- Turns a 6 mm piston stroke into 6 mm of travel at each of two opposed jaws, both ways. 1,500 a year, greased, five million cycles.
- Datum: centre of the housing's underside, Z up, jaws closed, piston up.
- Jaws: mirrored T-slots at 45 degrees, rising outward. Faces 3 mm apart cross Z 0 at X -1.24 (pulls shut) and X 3.0 (pushes open). Slot 11.1 wide, its neck 5.4; the lip behind the pulling face is 3.9 thick.
- Housing: pocket 35 x 12.6 with its roof at Z 15.5; 10 mm rod guide above it, then an O-ring whose fitted bore is 9.3.
- Cover sheet: closes the housing below the head, its inner face at Z 0; the head stays clear of it with the piston down.
- Piston: 10 mm socket, seat at Z 47.5, M5 screw from above.
- Load: 478 N along Z, which one jaw may take alone.
- Goes in from below, rod first; the jaws may stand 1 mm or so off position.

Rod and wedge are one piece, so no joint has to carry the side load. The head is milled and the rod turned. Then the whole is case-hardened and ground, because every working face slides. Only the M5 thread is masked from the carburising, as its fine crests would harden right through and chip.

Each wing is 2.94 mm thick and 10.5 mm wide, with 0.06 mm of play in its slot. Behind it a 4.4 mm groove takes the jaw's lip and leaves a web 4 mm wide and 12 mm long. If one jaw takes everything, the slanted force is about 620 N: 620 / 48 = 13 MPa.

Finding two slots blind is the harder problem. The wing's end is therefore chamfered at its pushing face and both flanks, and has a 25 degree ramp on its pulling face.

The rod is 9.94 mm and ends in a 15 degree cone, 9.1 mm at the tip, which enters the 9.3 mm seal without cutting it. A shallow groove at the rod's root lets the grinding wheel run out.

The part in OpenSCAD (millimetres):

```openscad
// Wedge hook.

$fn = 96;

STROKE = 6;  // of the piston and of each jaw
PLAY = 0.06;  // across a ground sliding fit; the hard coat takes 0.025 of it
DRILL_POINT = 140;
PITCH = [[2, 0.4], [2.5, 0.45], [3, 0.5], [4, 0.7], [5, 0.8]];  // ISO metric coarse
POCKET_Z = 15.5;
FLOOR_Z = 20;
ROD_D = 10;
HAT_DEPTH = 20.5;
PILOT_DEPTH = 1;
PISTON_Z = FLOOR_Z + STROKE;
SLANT = sqrt(2);
WING_T = 3;
WEDGE_GROOVE_W = 4.4;
PUSH_X = 3;  // the face that opens the jaw
PULL_X = PUSH_X - WING_T * SLANT;  // the face that closes it
WING_PUSH_X = PUSH_X - PLAY / 2 * SLANT;
WING_PULL_X = PULL_X + PLAY / 2 * SLANT;
WEDGE_W = 10.5;
WEB_W = 4;
WEB_R = 0.5;
// chamfers round a wing's end: at its pushing face and at both flanks
TIP_LEAD = 0.7;
FLANK_LEAD = 0.8;
// length, slope and blend of the lead-in on its pulling face
HEEL_LEAD = 1.5;
HEEL_ANGLE = 25;
HEEL_R = 1;
// to ISO 3601-2: the rod's end is 9.1 across, and the fitted seal's bore 9.3 at least
ROD_LEAD = 1.5;
ROD_LEAD_ANGLE = 15;
// run-out for the grinding wheel at the rod's root
RELIEF_W = 1.2;
RELIEF_DEPTH = 0.3;
WEDGE_LOW_Z = STROKE + 0.5;
WEDGE_TOP_Z = POCKET_Z - 0.5;
SHANK_D = ROD_D - PLAY;
ROD_TOP_Z = PISTON_Z + HAT_DEPTH + PILOT_DEPTH;
ROD_THREAD = 13;
ROD_END_D = SHANK_D - 2 * ROD_LEAD * tan(ROD_LEAD_ANGLE);
eps = 0.01;

function core_d(thread) = thread - lookup(thread, PITCH);

// How deep a blind thread is drilled.
function core_depth(thread, length) = length + 1.6 * lookup(thread, PITCH);

function point_h(d) = d / 2 / tan(DRILL_POINT / 2);

// A hole with a drill's point, down from the origin.
module drilled(d, depth) {
    rotate_extrude()
        polygon([[0, eps], [d / 2, eps], [d / 2, -depth], [0, -depth - point_h(d)]]);
}

// A thread and its core hole, down from the origin.
module tapped(thread, length) {
    drilled(core_d(thread), core_depth(thread, length));
    translate([0, 0, -length])
        cylinder(d = thread, h = length + eps);
}

// An outline from its half on the plus side.
function both_sides(half) =
    concat(half, [for (i = [len(half) - 1 : -1 : 0]) [-half[i][0], half[i][1]]]);

HEEL_X = WING_PULL_X + WEDGE_TOP_Z;
WING_END = (WING_PUSH_X - WING_PULL_X) / 2;  // the wings end square to their faces
WING_TIP_X = HEEL_X + WING_END - TIP_LEAD;
WING_TIP_Z = WEDGE_TOP_Z - WING_END;
WEDGE_OUTLINE = both_sides([
    [WING_PUSH_X + WEDGE_LOW_Z, WEDGE_LOW_Z],
    [WING_TIP_X, WING_TIP_Z - TIP_LEAD],
    [WING_TIP_X, WING_TIP_Z + TIP_LEAD],
    [HEEL_X, WEDGE_TOP_Z]
]);
HEEL_BLEND = HEEL_R * tan(HEEL_ANGLE / 2);  // from the lead-in's corner to the end of its blend

module rod() {
    difference() {
        rotate_extrude()
            difference() {
                polygon([
                    [0, WEDGE_TOP_Z - eps],
                    [SHANK_D / 2, WEDGE_TOP_Z - eps],
                    [SHANK_D / 2, ROD_TOP_Z - ROD_LEAD],
                    [ROD_END_D / 2, ROD_TOP_Z],
                    [0, ROD_TOP_Z]
                ]);
                translate([(SHANK_D + RELIEF_W) / 2 - RELIEF_DEPTH, WEDGE_TOP_Z + RELIEF_W / 2])
                    circle(d = RELIEF_W);
            }
        translate([0, 0, ROD_TOP_Z])
            tapped(5, ROD_THREAD);
    }
}

// Both grooves of a wing in section, with the pulling face at x = HEEL_R.
module groove_section() {
    for (side = [-1, 1])
        translate([HEEL_R + WEDGE_GROOVE_W / 2, side * (WEB_W + WEDGE_W) / 2])
            offset(r = WEB_R)
                offset(delta = -WEB_R)
                    square([WEDGE_GROOVE_W, WEDGE_W], center = true);
}

// Runs along y, from y = start down to y = end.
module straight_grooves(start, end) {
    translate([0, start, 0])
        rotate([90, 0, 0])
            linear_extrude(height = start - end)
                groove_section();
}

// Grooves for the jaws' hooks leave a web between the hub and each wing, and flare at the wing's end
module grooves() {
    translate([HEEL_X, 0, WEDGE_TOP_Z])
        rotate([90, 0, 0])
            rotate([0, 0, 135])
                translate([-HEEL_R, HEEL_LEAD + HEEL_BLEND, 0]) {
                    straight_grooves(WEDGE_TOP_Z * SLANT - HEEL_LEAD - HEEL_BLEND, -eps);
                    rotate([0, 0, -HEEL_ANGLE]) {
                        rotate_extrude(angle = HEEL_ANGLE)
                            groove_section();
                        straight_grooves(eps, HEEL_BLEND - WING_T);
                    }
                }
}

// Chamfers at the flanks of a wing's end.
module flank_leads() {
    translate([HEEL_X, 0, WEDGE_TOP_Z])
        rotate([0, -45, 0])
            for (side = [0, 1])
                mirror([0, side, 0])
                    linear_extrude(height = 4 * WING_T, center = true)
                        polygon([
                            [-FLANK_LEAD - 1, WEDGE_W / 2 + 1],
                            [1, WEDGE_W / 2 - FLANK_LEAD - 1],
                            [1, WEDGE_W / 2 + 1]
                        ]);
}

module wedge() {
    difference() {
        rotate([90, 0, 0])
            linear_extrude(height = WEDGE_W, center = true)
                polygon(WEDGE_OUTLINE);
        for (side = [0, 1])
            mirror([side, 0, 0]) {
                flank_leads();
                grooves();
            }
    }
}

union() {
    wedge();
    rod();
}
```
